- Holds the upper end of the vertical rod that guides a fruit peeler's knife carriage.
- Datum: the upper face of the column's top plate, on the rod's axis.
- Rod: ground, 15.94 mm, rising through an 18 mm hole in the plate to z = 14, with an M5 thread in its end. Its lower end sits in a short socket and is free to lift.
- Plate: 4 mm stainless, with M4 threads 19 mm to either side of the axis.
- Load: up to 110 N sideways when the carriage is at the top.
- The rod must find its own line parallel to a lead screw before it is fixed, and must not rise or drop afterwards.
- On top of the machine: splashes and wiping.
- 200 a year.

With 110 N on a seat 16 mm across and 14 mm deep, the pressure is only 0.5 MPa, so aluminium 6061 is strong enough. It is milled from solid, tumbled and anodised against splashes.

The bore is blind. An M5 screw through the 5 mm roof pulls the rod's end up against it, which fixes the rod's height and keeps water off its end. A small chamfer leads the rod in.

The base is a tapered plate, 28 x 50 mm and 12 mm thick, just large enough for two M4 screws 38 mm apart. Their holes are 4.5 mm, so the flange can shift by a quarter of a millimetre each way while the rod settles into line, and is then tightened. A round boss, 25 mm across, rises to 19 mm and leaves 4.5 mm of wall round the rod.

CAD program (FreeCAD, mm):

```python
"""Rod flange."""

import FreeCAD as App
import Part
from FreeCAD import Vector

rod_d = 16
rod_seat = 14
rod_flange_t, rod_flange_h, rod_flange_pitch, rod_boss_d = 12, 19, 38, 25
CLEAR = {4: 4.5, 5: 5.5, 6: 6.6, 8: 9, 10: 11, 12: 13.5}


def mirrored(half):
    """A symmetric outline from its half at negative x."""
    return half + [(-x, y) for x, y in reversed(half)]


outline = mirrored([(-5, 25), (-14, 9), (-14, -9), (-5, -25)])
wire = Part.makePolygon([Vector(x, y, 0) for x, y in outline + outline[:1]])
flange = Part.Face(wire).extrude(Vector(0, 0, rod_flange_t))
flange = flange.makeFillet(3, [e for e in flange.Edges if e.BoundBox.ZLength > 1])

boss = Part.makeCylinder(
    rod_boss_d / 2, rod_flange_h - rod_flange_t, Vector(0, 0, rod_flange_t)
)
result = flange.fuse(boss)

# rod seat, with a lead-in chamfer
result = result.cut(Part.makeCylinder(rod_d / 2, rod_seat))
result = result.cut(Part.makeCone(rod_d / 2 + 0.5, rod_d / 2, 0.5))

# screw holes
result = result.cut(Part.makeCylinder(CLEAR[5] / 2, rod_flange_h + 2, Vector(0, 0, -1)))
for y in (-rod_flange_pitch / 2, rod_flange_pitch / 2):
    result = result.cut(
        Part.makeCylinder(CLEAR[4] / 2, rod_flange_t + 2, Vector(0, y, -1))
    )

result = result.removeSplitter()
Part.show(result)
```
